One upright shaft joins a mill's motor to its hammers. It turns at 2,840 rpm, anticlockwise from above.

Heights are from the upper bearing's lower face.

- Bearing 6205 (bore 25): 0 to 15, fixed endwise.
- Bearing 6204 (bore 20): -160 to -146.
- Rotor core, 90 long, bore 28: -120 to -30, fitted hot at 300 °C.
- Plastic fan hub, 28 long, bore 18 with a flat: -199 to -171, fitted from below.
- Rubber seal for Ø25: 35 to 42. Food dust lies above it.
- Hammer carrier, bore 20, 6 mm key 28 long: 44 to 79. A knife plate 4.8 thick, a spring washer 2.5 thick and an M12 dome nut follow.
- Loads: 9 N·m peak. If a hammer folds, 300 N sideways at height 70.
- The rotor runs 0.4 from the stator.
- 1,500 a year.

Everything on this shaft has to slide on from one end or the other, so the diameters fall away from a Ø31 collar between rotor core and upper bearing. Downward come 28 for the core, 20 for the bearing and 18 for the fan; upward, 25, 20 and the M12 thread.

The steel is 420: it resists rust beside food and can be hardened where the seal's lip rubs. The shaft is turned, then its seats are ground between centres, because the rotor has only 0.4 of air around it. Plain ends would give the grinder's centres nothing to seat in, so each end has a centre hole of 60°, drilled 2.5 wide and 5.5 deep, and 5.3 wide at its mouth. The thread's end face is 9.6 wide inside its chamfer, which leaves 2.15 all round.

The core's seat is 28.05. At 300 °C the core's bore grows by about 0.09, so it slips on and then grips without a key.

A folded hammer stresses the shaft little. At the keyway, counted as a Ø16.5 core, 300 N × 22 mm gives 15 MPa of bending. Shoulders have rounded reliefs 0.4 deep, so that each part seats squarely.

The thread is right-handed, so the nut tightens as the rotor starts. A flat drives the fan, and grooves take circlips below it and above the upper bearing.

CAD program (build123d, mm):

```python
"""Shaft, upright. The solid's z = 0 is its lower end, 204 below the upper bearing's lower face.

Names in _Z are heights above the bench, where that face lies at 268.
"""

import math
from build123d import *

LEAD_IN = 0.5
FOOT_H = 15
BASE_H = 47
STEP_H = 5
JACKET_H = 231.5
JACKET_Z = FOOT_H + BASE_H + STEP_H
JACKET_END_PLAY = 0.5  # under the chamber, which seats on the motor alone
CORE_H = 90
CORE_Z = 148
FAN_H = 28
FAN_Z = JACKET_Z + 2
FAN_SHOULDER_Z, FAN_CLIP_Z = FAN_Z + FAN_H, FAN_Z - 0.1  # the hub is pressed up to the shoulder, and the circlip backs it
FAN_SEAT_D = 18
FAN_FLAT = 7.5
LOW_BEARING, TOP_BEARING = (20, 28.6, 47, 14), (25, 33.6, 52, 15)  # 6204 and 6205: bore, inner ring, outside, width
LOW_BEARING_Z, TOP_BEARING_Z = 108, 268
LOW_COLLAR_Z, TOP_CLIP_Z = LOW_BEARING_Z + LOW_BEARING[3], TOP_BEARING_Z + TOP_BEARING[3]
LOW_SEAT_D, TOP_SEAT_D, TRACK_D = LOW_BEARING[0] + 0.008, TOP_BEARING[0] + 0.008, TOP_BEARING[0] - 0.03  # seats k6; the seal's track h11
CORE_SEAT_D, CORE_SEAT_PRESS, COLLAR_D, LOW_COLLAR_D = 28, 0.05, 31, 26  # the rotor core is shrunk on at 300 C, up to the collar
RELIEF_W, RELIEF_DEEP, RELIEF_R, RELIEF_RAMP = 2.5, 0.4, 0.6, 15  # rounded run-out at each seat's shoulder
CLIP_GROOVE_W = 1.3
FAN_GROOVE_D = 17
TOP_GROOVE_D = 23.9
BOWL_Z = JACKET_Z + JACKET_H + JACKET_END_PLAY
FLOOR_T = 6
FLOOR_Z = BOWL_Z + FLOOR_T
CARRIER_Z = FLOOR_Z + 2
HUB_H = 40
SEAT_D = 20
HOOD_DEEP = 5
HUB_Z = CARRIER_Z + HOOD_DEEP
KEY_W = 6
KEY_L = 28
KEY_DEEP = 3.5
KEY_ROOT_R = 0.25
KEY_Z = HUB_Z + 18
KNIFE_Z = CARRIER_Z + HUB_H
STUD_D, STUD_Z, STUD_NECK_D, STUD_NECK_W, STUD_CHAMFER = 12, KNIFE_Z + 6.5, 9.4, 3.5, 1.2  # M12: the nut tightens as the rotor starts
SHAFT_Z, SHAFT_TOP_Z = FAN_Z - 5, KNIFE_Z + 19.5
CENTRE_D, CENTRE_MOUTH_D, CENTRE_DEEP, CENTRE_ANGLE = 2.5, 5.3, 5.5, 60  # a hole in each end, for grinding between centres
OUTWARD = (Align.MIN, Align.CENTER)


def tan(degrees):
    return math.tan(math.radians(degrees))


def level(z, az=0, radius=0):
    """Upright at a height, with x along a bearing."""
    return Rot(0, 0, az) * Pos(radius, 0, z)


def radial(z, az=0, radius=0):
    """On a wall: z points out along the bearing, y up."""
    return level(z, az, radius) * Plane.YZ.location


def outline(*corners):
    """A polygon; a corner's third number rounds it."""
    with BuildSketch() as sketch:
        with BuildLine():
            Polyline(*[c[:2] for c in corners], close=True)
        make_face()
        for c in corners:
            if len(c) > 2:
                fillet(sketch.vertices().sort_by_distance((*c[:2], 0))[0], c[2])
    face = sketch.face()
    return face if face.normal_at().Z > 0 else -face


def half_section(*corners):
    """Radii and heights of a round piece."""
    return Plane.XZ * outline(*corners)


SHAFT_SEATS = (  # ground: diameter, from, to
    (FAN_SEAT_D, SHAFT_Z + 2, FAN_SHOULDER_Z),
    (LOW_SEAT_D, LOW_BEARING_Z - 1, LOW_COLLAR_Z),
    (CORE_SEAT_D + CORE_SEAT_PRESS, CORE_Z, CORE_Z + CORE_H),
    (TOP_SEAT_D, TOP_BEARING_Z, TOP_CLIP_Z),
    (TRACK_D, TOP_CLIP_Z, HUB_Z - 1.5),
    (SEAT_D - 0.01, HUB_Z, KNIFE_Z - 1))  # h6
SHAFT_RELIEFS = (  # the seat's diameter, its shoulder, and the way that it runs from there
    (FAN_SEAT_D, FAN_SHOULDER_Z, -1), (LOW_BEARING[0], LOW_COLLAR_Z, -1), (CORE_SEAT_D, CORE_Z + CORE_H, -1),
    (TOP_BEARING[0], TOP_BEARING_Z, 1), (SEAT_D, HUB_Z, 1))
SHAFT_GROOVES = (  # root, from, width
    (FAN_GROOVE_D, FAN_CLIP_Z - CLIP_GROOVE_W, CLIP_GROOVE_W), (TOP_GROOVE_D, TOP_CLIP_Z, CLIP_GROOVE_W), (STUD_NECK_D, STUD_Z - STUD_NECK_W, STUD_NECK_W))


def relief(d, shoulder, way):
    """Radii and heights of a run-out: down its ramp, along its root and up the shoulder."""
    root, clear, z = d / 2 - RELIEF_DEEP, d / 2 + RELIEF_DEEP, shoulder - SHAFT_Z
    ramp = RELIEF_DEEP / tan(RELIEF_RAMP)
    return [(clear, z + way * (RELIEF_W + ramp)), (root, z + way * (RELIEF_W - ramp)), (root, z, RELIEF_R), (clear, z)]


grooved = True

lead, stud = LOW_BEARING[0] / 2 - 0.1, STUD_D / 2
fan, low, core, top, track, seat = [((d / 2, start), (d / 2, end)) for d, start, end in SHAFT_SEATS]
steps = [
    (0, SHAFT_Z), (FAN_SEAT_D / 2 - 1, SHAFT_Z), *fan,  # fan
    (lead, FAN_SHOULDER_Z), (lead, LOW_BEARING_Z - 2), *low,  # lower bearing
    (LOW_COLLAR_D / 2, LOW_COLLAR_Z), (LOW_COLLAR_D / 2, CORE_Z - 3), *core,  # rotor core
    (COLLAR_D / 2, CORE_Z + CORE_H), (COLLAR_D / 2, TOP_BEARING_Z), *top, *track,  # upper bearing and seal
    (TOP_BEARING[0] / 2 - LEAD_IN, HUB_Z), *seat, (SEAT_D / 2 - LEAD_IN, KNIFE_Z - LEAD_IN),  # carrier
    (stud, KNIFE_Z - LEAD_IN), (stud, SHAFT_TOP_Z - STUD_CHAMFER), (stud - STUD_CHAMFER, SHAFT_TOP_Z), (0, SHAFT_TOP_Z)]  # nut
with BuildPart() as shaft:
    revolve(half_section(*[(r, z - SHAFT_Z) for r, z in steps]), Axis.Z)
    if grooved:
        for place in SHAFT_RELIEFS:
            revolve(half_section(*relief(*place)), Axis.Z, mode=Mode.SUBTRACT)
        with BuildSketch(Plane.XZ):
            for root, z, width in SHAFT_GROOVES:
                with Locations((root / 2, z - SHAFT_Z)):
                    Rectangle(COLLAR_D, width, align=Align.MIN)
        revolve(axis=Axis.Z, mode=Mode.SUBTRACT)
    with BuildSketch(Plane(radial(KEY_Z - SHAFT_Z, 0, SEAT_D / 2 - KEY_DEEP))):
        SlotOverall(KEY_L, KEY_W, rotation=90)
    extrude(amount=KEY_W, mode=Mode.SUBTRACT)
    fillet(shaft.faces().filter_by(Plane.YZ).edges(), KEY_ROOT_R)
    with BuildSketch():
        with Locations((FAN_FLAT, 0)):
            Rectangle(FAN_SEAT_D, FAN_SEAT_D, align=OUTWARD)
    extrude(amount=FAN_SHOULDER_Z - SHAFT_Z, mode=Mode.SUBTRACT)
    with Locations(level(0) * Rot(180, 0, 0), level(SHAFT_TOP_Z - SHAFT_Z)):  # centre holes
        CounterSinkHole(CENTRE_D / 2, CENTRE_MOUTH_D / 2, CENTRE_DEEP, CENTRE_ANGLE)

result = shaft.part
```
